Lever that draws a hinged door shut on a spray tube, in the handle of a paint roller frame. Datum: tube axis and handle front; X right, Y back, Z up, in mm, latch shut.

- Space: Y 68 to 176 between two collars; handle 45 across at most.
- Pivot: 3 mm pins, fixed in the collars, at X −6.5, Z 9.8.
- Door: knuckles 26.4 wide at Y 99.5 and 144.5, turning on 3 × 16 pins at X −3, Z 14.7, which the latch holds. Shut, the door's pull lies 13 degrees past the line through both pins.
- Stop: the handle's ledge at Z 4.5 on the right, which bears from 2.9 to 8 mm off each collar and is 1.3 lower between. Beside each collar a slot 2.9 wide, open to the right from X 10.7, runs down to Z −4.8. At mid-length a thumb scoop 32 long goes 9 below Z 4.5.
- With no tube clamped it must stay shut, using a groove in each collar face at X 12.6, Z −3.
- The door presses the tube with 250 N; no separate spring. Hand force 50 N at most.
- 20,000 a year.

The two pin lines lie 6 mm apart, which makes a short crank, and the free edge is about 25 mm from the pivot. The hand therefore starts with a ratio of about four. I mould the latch in 30% glass-filled nylon so that it is also a spring: it rests on the ledge at its ends and bows into the lower part between them. For that it is 4.5 mm thick towards the free edge, except close to its ends, where the shell is 2.5 mm.

It is 107.4 mm long, 0.3 mm clear of each collar. Two notches let the door's knuckles in. The holes for the door's pins are tight and those for the collar pins are 3.2 mm, free to turn. All run right through, so a punch can drive the pins. A thin finger hangs at each end, with a 1 mm pip that clicks into the collar's groove. A low lip at mid-length gives the thumb a hold.

The model, in CadQuery:

```python
"""Latch."""

import math

import cadquery as cq

DRAFT, GAP = 0.6, 0.3
GRIP_R = 18
GRIP_FROM, LATCH_TAB, DOOR_TAB, LATCH_WRAP = 68, 18, 27, 117
GRIP_L = 3 * LATCH_TAB + 2 * DOOR_TAB
GRIP_MID = GRIP_FROM + GRIP_L / 2
TAB_Y = [GRIP_MID + side * (LATCH_TAB + DOOR_TAB) / 2 for side in (-1, 1)]
KNUCKLE_R = 3.3
SHELL = 2.5
RIB = 2
SCOOP_L = 32
LATCH_SEAT = 4.5
LATCH_T = 4.5
CLICK_W = 2.6
CLICK_T = 1
CLICK_TOP = 11
PIP = (12.6, -3)
PIP_H = 1
PIN_D = 3
PIN_L = 16
PIN_PLAY = 0.2
PIN_REACH = 6
LATCH_PIN, DOOR_PIN = (-6.5, 9.8), (-3, 14.7)  # shut on the tube, the door pulls 13 degrees past centre and holds the latch on its seat


def across(y):
    """The handle's cross-section at y, seen from the front: X to the right, Z up."""
    return cq.Workplane("XZ", origin=(0, y, 0))


def polar(radius, angle):
    """The point at this radius and angle in a cross-section."""
    return radius * math.cos(math.radians(angle)), radius * math.sin(math.radians(angle))


middle, half = GRIP_R - SHELL / 2, GRIP_L / 2 - GAP
end, tab = GRIP_MID - half, LATCH_TAB - GAP
inner = GRIP_R - SHELL
wrap_end = polar(middle, LATCH_WRAP)
round_end = polar(SHELL / 2, LATCH_WRAP + 90)

# the front half, mirrored
latch = (
    across(end)
    .moveTo(math.sqrt(GRIP_R**2 - LATCH_SEAT**2), LATCH_SEAT)
    .threePointArc(polar(GRIP_R, 60), polar(GRIP_R, LATCH_WRAP))
    .threePointArc(
        (wrap_end[0] + round_end[0], wrap_end[1] + round_end[1]),
        polar(inner, LATCH_WRAP),
    )
    .threePointArc(polar(inner, 60), (math.sqrt(inner**2 - LATCH_SEAT**2), LATCH_SEAT))
    .close()
    .extrude(-half)
)

lining = (
    across(end + SHELL)
    .circle(GRIP_R - 1)
    .circle(GRIP_R - LATCH_T)
    .extrude(SHELL - half)
    .intersect(
        cq.Workplane("XY")
        .box(2 * GRIP_R, GRIP_L, GRIP_R, centered=False)
        .translate((DOOR_PIN[0], end, LATCH_SEAT))
    )
)
latch = latch.union(lining)

# a low lip for the thumb, which also takes the gate
lip = (
    cq.Workplane("XY", origin=(GRIP_R - 0.5 - (LATCH_T - 1) / 2, GRIP_MID, LATCH_SEAT))
    .placeSketch(cq.Sketch().rect(LATCH_T - 1, SCOOP_L / 2).vertices().fillet(1.5))
    .extrude(RIB, taper=DRAFT)
)
latch = latch.union(lip)

# the knuckle under the outer tab
knuckle = (
    cq.Sketch()
    .arc(LATCH_PIN, KNUCKLE_R - GAP, 0, 360)
    .arc(DOOR_PIN, KNUCKLE_R - GAP, 0, 360)
    .arc(wrap_end, SHELL / 2 - 0.1, 0, 360)
    .hull()
)
latch = latch.union(across(end).placeSketch(knuckle).extrude(-tab))

click_from = PIP[1] - CLICK_W / 2
click = (
    cq.Workplane("XY", origin=(PIP[0], end, click_from))
    .rect(CLICK_W, CLICK_T, centered=(True, False))
    .workplane(offset=CLICK_TOP - click_from)
    .rect(CLICK_W + 0.4, CLICK_T + 0.4, centered=(True, False))
    .loft()
)
pip = cq.Solid.makeCone(
    CLICK_W / 2 - 0.1,
    CLICK_W / 2 - 0.1 - PIP_H,
    PIP_H,
    cq.Vector(PIP[0], end, PIP[1]),
    cq.Vector(0, -1, 0),
)
latch = latch.union(click).union(cq.Workplane(obj=pip))

door_gap = (
    cq.Workplane(
        "XY",
        origin=(DOOR_PIN[0] + KNUCKLE_R + GAP - GRIP_R / 2, TAB_Y[0], GRIP_R - SHELL),
    )
    .placeSketch(cq.Sketch().rect(GRIP_R, DOOR_TAB).vertices().fillet(0.9))
    .extrude(GRIP_R / 2, both=True, taper=-DRAFT)
)
latch = latch.cut(door_gap)

# All holes run through, so that a punch drives each pin on and out; the door's pin goes home through a wider lead
lead = cq.Solid.makeCone(
    PIN_D / 2 + PIN_PLAY,
    PIN_D / 2,
    tab - PIN_L + PIN_REACH,
    cq.Vector(DOOR_PIN[0], end, DOOR_PIN[1]),
    cq.Vector(0, 1, 0),
)
latch = (
    latch.cut(across(end).moveTo(*LATCH_PIN).circle((PIN_D + PIN_PLAY) / 2).extrude(-LATCH_TAB))
    .cut(across(end).moveTo(*DOOR_PIN).circle(PIN_D / 2).extrude(-LATCH_TAB))
    .cut(cq.Workplane(obj=lead))
)

result = latch.mirror("XZ", (0, GRIP_MID, 0), union=True)
```
